A hand-cranked classroom model runs between two upright walls, front and rear, 20 mm apart. They are also its feet. Positions are in mm from the crankshaft's axis, x right and z up.

- Shaft journals of 10.1 mm turn dry in both walls at 60 rpm, with up to 14 N radially. They reach at least 2.5 mm past the inner face. Shoulders of 12 mm must bear on that face.
- M3 screws pass through both walls at (-56.5, -32), (32.5, -32), (-56.5, 57), (32.5, 57) and (-34, 34). Nuts with a 5.4 mm face press with 170 N; allow 15 MPa.
- Front labels cover x -52.5 to -12.5, z 54.5 to 63.5; x -50.5 to -6.5, z -39 to -27; and x -20.5 to 19.5, z 5.5 to 23.5.
- The crank sweeps a 36 mm radius and must clear the desk.
- The mechanism stays visible.
- At most 30 g each, and no more than 120 mm wide or high.
- 120 a year.

The works must show, so the wall is clear acrylic. Laser cutting makes the outline and all six holes in one job without tooling. Since each wall takes a journal and the same five screws, one shape serves front and rear.

A 105 mm square leaves 8 mm from each corner screw to the edges and holds all three labels. Its lower edge lies 40 mm below the shaft, so the crank clears the desk by 4 mm.

At 2 mm thick it weighs 105 × 105 × 2 × 0.00119 = 26 g; 3 mm sheet would weigh 39 g. The journals still pass right through.

The shaft hole is 10.5 mm. That gives 0.4 mm of running play and leaves the shoulder a 0.75 mm ring to bear on. Screw holes are 3.4 mm. A nut then presses with 170 N / 13.8 mm² = 12 MPa, under the limit. The outer corners are rounded to 1 mm for the hand.

The model, in CadQuery:

```python
"""Panel, seen from the front. Its origin is the lower left corner, not the crankshaft's axis, which lies at (SHAFT_X, SHAFT_Z); y here is the brief's z."""

import cadquery as cq

PANEL_SIDE = 105
PANEL_T = 2
PANEL_CORNER_R = 1
CORNER_INSET = 8
SCREW_HOLE_D = 3.4  # ISO 273 clearance for M3
BEARING_HOLE_D = 10.5
SHAFT_X, SHAFT_Z = 64.5, 40
PIVOT_X, PIVOT_Z = 30.5, 74
CORNER_PITCH = PANEL_SIDE - 2 * CORNER_INSET
CORNERS = [(CORNER_INSET + i * CORNER_PITCH, CORNER_INSET + k * CORNER_PITCH) for k in (0, 1) for i in (0, 1)]
POSTS = [*CORNERS, (PIVOT_X, PIVOT_Z)]

result = (
    cq.Workplane("XY")
    .box(PANEL_SIDE, PANEL_SIDE, PANEL_T, centered=False)
    .edges("|Z")
    .fillet(PANEL_CORNER_R)
    .faces(">Z")
    .workplane(origin=(0, 0, PANEL_T))
    .pushPoints(POSTS)
    .hole(SCREW_HOLE_D)
    .pushPoints([(SHAFT_X, SHAFT_Z)])
    .hole(BEARING_HOLE_D)
)
```
